On the side of a robot hand a blue status light shines through an opening in a 1.5 mm metal panel. The opening is 21 mm long and 4.4 mm high, with 1.2 mm corners. Design the piece that closes it and spreads the light. Behind it sits an LED bar of 21 × 4.4 × 1 mm, which needs a flat face to rest on. The panel's inner face is flat for 4.7 mm below the opening's centre line but only 2.3 mm above it, where the panel begins to curve inward. Behind the panel, 1.8 mm are free beyond each end of the opening. The side of the hand rubs against benches and boxes. Quantity is 100 a year, for indoor use.

It is a small translucent piece with no load, so I print it in blue resin and glue it in from behind.

The part in the opening is 20.7 × 4.1 mm, which leaves 0.15 mm all round for print error. It is 1.1 mm thick in a 1.5 mm panel, so its face lies 0.4 mm below the metal and a bench edge rubs the panel instead.

A flange 0.9 mm thick stops it from being pushed out and gives the glue a face. It overlaps the opening by 0.9 mm at the ends and below. Above, it is cut off 2.3 mm from the centre line, only 0.1 mm past the opening's edge, so that it lies on flat metal alone. This is not a must: a full flange would reach 0.8 mm onto the panel's curve, whose inner radius is 14.5 mm, and lift there by 0.8² / (2 × 14.5) = 0.02 mm, which the glue would take up. The flange's flat back is larger than the LED bar, which is glued straight to it.

The part in FreeCAD (millimetres):

```python
"""Slot window, in the hand's coordinates: the opening's centre is at x = -46.7, z = -0.3.
The panel's outer face is at y = -47, and y runs into the hand."""

import FreeCAD as App
import Part
from FreeCAD import Vector

PALM_HALF = 47
PALM_TOP = 18
PALM_EDGES = (15, 9, 16, 16)  # rolled edges: lower little-finger side, lower thumb side, and the two upper ones
INSERT_T = 1.5
SLOT_X, SLOT_Z, SLOT_H = (-57.2, -36.2), -0.3, 4.4
PRINT_PLAY = 0.15
FAR = 200


def light_slot(lo, hi, grow=0.0):
    """The slot's rounded outline as a solid from y = lo to y = hi."""
    box = Part.makeBox(
        SLOT_X[1] - SLOT_X[0] + 2 * grow,
        hi - lo,
        SLOT_H + 2 * grow,
        Vector(SLOT_X[0] - grow, lo, SLOT_Z - SLOT_H / 2 - grow),
    )
    corners = [e for e in box.Edges if e.BoundBox.YLength > (hi - lo) / 2]
    return box.makeFillet(1.2 + grow, corners)


window = light_slot(-PALM_HALF + 0.4, -PALM_HALF + INSERT_T, -PRINT_PLAY)

flange = light_slot(-PALM_HALF + INSERT_T, -PALM_HALF + INSERT_T + 0.9, 0.9)
below_edge = Part.makeBox(2 * FAR, 2 * FAR, FAR + PALM_TOP - PALM_EDGES[3], Vector(-FAR, -FAR, -FAR))
flange = flange.common(below_edge)

result = window.fuse(flange).removeSplitter()
Part.show(result)
```
